On an air-driven glove, small plastic mounts stand on the back of each finger. This part sits inside the glove, between cloth and finger, and holds one mount to the cloth. The cloth is 2 mm soft foam with knitted faces. The mount's floor is 1.1 mm thick, lies on the cloth's outer face, and has four 2.6 mm holes on a 6 x 8 mm grid, 6 mm along the finger; above the floor there is 3.4 mm of free height. Air pushes the mount along the finger with up to 26 N, 12 mm above the cloth. Edge stitching on the narrowest cloth leaves a strip 17 mm wide. The finger rests on the part for whole sessions. With 19 in a glove, 380,000 are needed a year.

What counts is a firm grip on soft foam with nothing sharp toward the skin. A 14 x 16 mm plate spreads the clamping and stays inside the 17 mm strip. Its corners have a 3 mm radius, and the edge on the finger's side is rounded by 0.8 mm.

Four 2.5 mm studs pass through the cloth into the mount's floor. They are injection-moulded plain in ABS, then heat-staked into heads 3.8 mm wide and 1.5 mm high. This needs no screw or nut inside the glove. Staking draws the plate 0.8 mm into the foam, so the cloth is held at 1.2 mm.

The push tips the mount with 26 x 12 = 312 N mm. Over rows 6 mm apart that is 52 N on two studs, or 26 N each: 26/4.6 mm² = 5.7 MPa, low for ABS. A 0.3 mm radius eases each stud's root. The gate lies in a dimple 0.5 mm deep, off the skin.

The model, in FreeCAD:

```python
"""Stud plate. It lies inside the glove, sunk into the foam; its four studs pass through the cloth and are heat-staked in the base"""

import math
import FreeCAD as App
import Part
from FreeCAD import Vector

CLOTH = 2  # stretch neoprene between two knitted faces; it bends about the inner one, which gives little along a finger
WALL, DRAFT, CORNER_R = 1.1, 1, 0.8
PLATE_L, PLATE_W, PLATE_T, PLATE_R = 14, 16, 1.4, 3
PLATE_SINK = 0.8  # staking draws it so far into the foam
DIMPLE_D, DIMPLE_H = 4, 0.5  # its gate lies in this, off the skin
STUD_D = 2.5
STUD_PITCH = (6, 8)
STUD_ROOT = 0.3
STAKE_D, STAKE_H, STUD_PROUD = 3.8, 1.5, 3.6  # a head, and the length of stud that it is formed from
STUDS = [(x * STUD_PITCH[0] / 2, y * STUD_PITCH[1] / 2) for x in (-1, 1) for y in (-1, 1)]
PLATE_Z = PLATE_SINK - CLOTH
staked = True


def rounded_rectangle(inset, z):
    x, y = PLATE_L / 2 - PLATE_R, PLATE_W / 2 - PLATE_R
    corners = [(x, y, 0), (-x, y, 90), (-x, -y, 180), (x, -y, 270)]
    arcs = [Part.makeCircle(PLATE_R - inset, Vector(cx, cy, z), Vector(0, 0, 1), a, a + 90) for cx, cy, a in corners]
    edges = []
    for i, arc in enumerate(arcs):
        following = arcs[(i + 1) % 4]
        edges += [arc, Part.makeLine(arc.valueAt(arc.LastParameter), following.valueAt(following.FirstParameter))]
    return Part.Wire(edges)


height = WALL - PLATE_Z + (0 if staked else STUD_PROUD)
slope = math.tan(math.radians(DRAFT))
bottom = PLATE_Z - PLATE_T

plate = Part.makeLoft([rounded_rectangle(0, PLATE_Z), rounded_rectangle(PLATE_T * slope, bottom)], True, True)
plate = plate.makeFillet(CORNER_R, [e for e in plate.Edges if abs(e.CenterOfMass.z - bottom) < 0.01])
plate = plate.cut(Part.makeCone(DIMPLE_D / 2, DIMPLE_D / 2 - DIMPLE_H, DIMPLE_H, Vector(0, 0, bottom)))

studs = [Part.makeCone(STUD_D / 2, STUD_D / 2 - height * slope, height, Vector(x, y, PLATE_Z)) for x, y in STUDS]
plate = plate.multiFuse(studs).removeSplitter()
roots = [e for e in plate.Edges if isinstance(e.Curve, Part.Circle) and e.isClosed() and abs(e.CenterOfMass.z - PLATE_Z) < 0.01]
plate = plate.makeFillet(STUD_ROOT, roots)

if staked:
    heads = [Part.makeCone(STAKE_D / 2, STAKE_D / 2 - 0.2, STAKE_H, Vector(x, y, WALL)) for x, y in STUDS]
    plate = plate.multiFuse(heads).removeSplitter()

result = plate
Part.show(result)
```
